Background: at the back of a pipe crawler's chassis, one part joins the side rails, the track linkage and the beams that carry the rear housing. 40 are needed a year, for use in dirty water.

Datum: x from the centreline, z from the ground, y = 0 at the rails' rear ends, rearward positive.

- Rails: centred at x ±51.5, M5 threads at z 105.5 and 138.5, 4 mm dowel at z 129.5.
- A sealed case lies flat against y = 0 within x ±45, so nothing may stand forward there. Its connector at x 0, z 118 needs a 22 mm opening.
- Arm pivot at x 0, z 63: a 12 mm sleeve, 17.7 mm long under a 25 mm flange, clamps this part and 10 mm of arms ahead of it, with 0.3 mm to spare.
- Struts: M8 bolts at x ±75, z 113, with 20 mm posts behind. Each strut pushes with 670 N, 555 N of it upward and 375 N inward, at y = 31.
- Two tail beams behind, at x ±32, with M5 threads at z 100 and 135. They pass on a tether pull of 1080 N.

The struts push 31 mm behind the front face, so they twist whatever holds them. I make the plate 10 mm thick, of aluminium 6061-T6, with an ear on each side out to x = 85. An ear is about 29 mm high at its root. The upward 555 N at 26 mm from mid-thickness twists it with 14 N m, about 19 MPa. The inward 375 N on the same lever bends it with 9.7 N m, about 20 MPa. Together they make about 40 MPa, a sixth of the alloy's yield of 240 MPa.

The pivot sleeve allows only 8 mm of plate, so a 26 mm recess, 2 mm deep, takes its flange from behind.

The tail beams are held by countersunk M5 screws from the front, whose heads lie flush under the case. The rail screws go in from the rear, in 6 mm counterbores. Each rail has one dowel, at z 129.5, so the plate has two 4 mm holes, one for each; a second pair, at z 114.5 by the lower screws, would meet none. A 26 mm hole lets the connector and its spanner through.

The plate is milled from both faces, since heads sink into each. Below the rails it tapers to a rounded tip round the pivot, and it is anodised.

The part in CadQuery (millimetres):

```python
"""Rear plate. Its front face, y = 0 in the brief, lies at y = 214 here."""

import cadquery as cq

SIDES = (1, -1)
CLEAR = {2: 2.4, 2.5: 2.9, 3: 3.4, 4: 4.5, 5: 5.5, 6: 6.6, 8: 8.4}
COUNTERBORE = {2: 4.3, 2.5: 5.2, 3: 6.2, 4: 7.6, 5: 9.5, 6: 11}
SUNK_HEAD = 2.24  # ISO 10642, in diameters
ARM_PIVOT = (0, 63)
STRUT_TOP = (75, 113)
REAR_PLATE_Y = (214, 224)
RAIL_X, RAIL_Z = (45, 58), (93, 146)
END_SCREWS = [(s * sum(RAIL_X) / 2, z) for s in SIDES for z in (105.5, 138.5)]
CASE_SOCKET = (0, 118)
BEAM_X = (27, 37)
BEAM_SCREW_Z = (100, 135)


def mirrored(half):
    return half + [(-u, *rest) for u, *rest in reversed(half) if u]


x, z = STRUT_TOP
front = cq.Workplane("XZ", origin=(0, REAR_PLATE_Y[0], 0))
rear = cq.Workplane(cq.Plane(origin=(0, REAR_PLATE_Y[1], 0), xDir=(-1, 0, 0), normal=(0, 1, 0)))

# the third number rounds that corner
corners = mirrored([
    (RAIL_X[1], RAIL_Z[1], 5),
    (RAIL_X[1], z + 11, 4),
    (x + 10, z + 11, 10),
    (x + 10, z - 10, 10),
    (RAIL_X[1], 95, 6),
    (34, 92, 4),
    (0, 44, 13),
])
plate = front.polyline([(u, w) for u, w, _ in corners]).close().extrude(REAR_PLATE_Y[0] - REAR_PLATE_Y[1])
for u, w, r in corners:
    corner = cq.selectors.NearestToPointSelector((u, sum(REAR_PLATE_Y) / 2, w))
    plate = plate.edges("|Y").edges(corner).fillet(r)

result = (
    plate.copyWorkplane(rear)
    .pushPoints(END_SCREWS)
    .cboreHole(CLEAR[5], COUNTERBORE[5], 6)
    .pushPoints([ARM_PIVOT])
    .cboreHole(12, 26, 2)
    .pushPoints([(s * x, z) for s in SIDES])
    .hole(CLEAR[8])
    .pushPoints([CASE_SOCKET])
    .hole(26)
    .copyWorkplane(front)
    .pushPoints([(u, w - 9) for u, w in END_SCREWS if w > 120])
    .hole(4.02)  # one dowel in each rail
    .pushPoints([(s * sum(BEAM_X) / 2, w) for s in SIDES for w in BEAM_SCREW_Z])
    .cskHole(CLEAR[5], SUNK_HEAD * 5, 90)
)
```
